- One stands on each side of a sliding hook, to keep weld dust out of the hook's cam slot.
- Datum: axis of the 8 mm guide pin that crosses the slot. Heights count upward from it. The bores' common axis lies 4 mm to one side.
- The hook is 8 mm thick. The plate's inner face is 4.1 mm from the hook's middle plane.
- The frame's bore is 26 mm up to height 2.5, then 28 mm.
- A hollow pin enters that bore from above, down to height 5. Its inside is 24.5 mm up to 10.5, narrowing to 19.5 mm at 11.4.
- With the hook raised, the slot reaches height 18.5.
- No load beyond rubbing.
- 2,000 a year.

The gap between hook and bore allows only a thin flat piece that keeps its shape, so it is laser-cut from 0.46 mm spring steel, tumbled and phosphated.

Its outline follows the width available at each height:

- The foot is 23.8 mm wide in the 26 mm bore, whose chord at this distance from the middle is 24.3 mm.
- Two ears, 26.1 mm across, rest on the step at height 2.5. They end at 4.4, 0.6 mm below the hollow pin.
- Above them the plate drops to 21.6 mm and narrows to a 16.4 mm tongue, where the hollow pin's chord is 17.2 mm.
- The tongue ends at height 19, just above the raised slot.

The guide pin passes through an 8.4 mm hole. It holds the plate loosely and stops it from lifting by more than 0.2 mm, while the ears carry it, so no screw is needed. The hole is 4 mm off the plate's centre line. The same plate serves both sides.

The part in FreeCAD (millimetres):

```python
"""Shield plate. The guide pin's hole is at the origin."""

from math import hypot

import FreeCAD as App
import Part
from FreeCAD import Vector

BODY_TOP = 52.5
PIN_X = -69.5
SPIGOT_SEAT_DEPTH = 7
GUIDE = (-65.5, 43)
SHIELD_T, SHIELD_HOLE = 0.46, 8.4
SHIELD_W, SHIELD_EARS, SHIELD_WAIST, SHIELD_TONGUE = 23.8, 26.1, 21.6, 16.4
SHIELD_Y = (34.5, 47.4, 54, 62)  # foot, top of the ears, root and end of the tongue that covers the cam slot inside the pin


def outline(corners, thickness):
    """A plate from corners (x, y) or (x, y, radius)."""
    points = [Vector(c[0], c[1], 0) for c in corners]
    solid = Part.Face(Part.makePolygon(points + points[:1])).extrude(Vector(0, 0, thickness))
    for corner in corners:
        if len(corner) > 2:
            edge = min(solid.Edges, key=lambda e: hypot(e.CenterOfMass.x - corner[0], e.CenterOfMass.y - corner[1]))
            solid = solid.makeFillet(corner[2], [edge])
    return solid


def shield_corners():
    low, ear_top, root, top = (y - GUIDE[1] for y in SHIELD_Y)
    step = BODY_TOP - SPIGOT_SEAT_DEPTH - GUIDE[1]
    half = [(SHIELD_W / 2, low, 1), (SHIELD_W / 2, step), (SHIELD_EARS / 2, step), (SHIELD_EARS / 2, ear_top, 0.5), (SHIELD_WAIST / 2, ear_top, 0.5),
            (SHIELD_TONGUE / 2, root, 2), (SHIELD_TONGUE / 2, top, 2)]
    return half + [(-x, y, *r) for x, y, *r in reversed(half)]


plate = outline(shield_corners(), SHIELD_T).translated(Vector(PIN_X - GUIDE[0], 0, 0))
plate = plate.cut(Part.makeCylinder(SHIELD_HOLE / 2, SHIELD_T + 2, Vector(0, 0, -1)))

result = plate
Part.show(result)
```
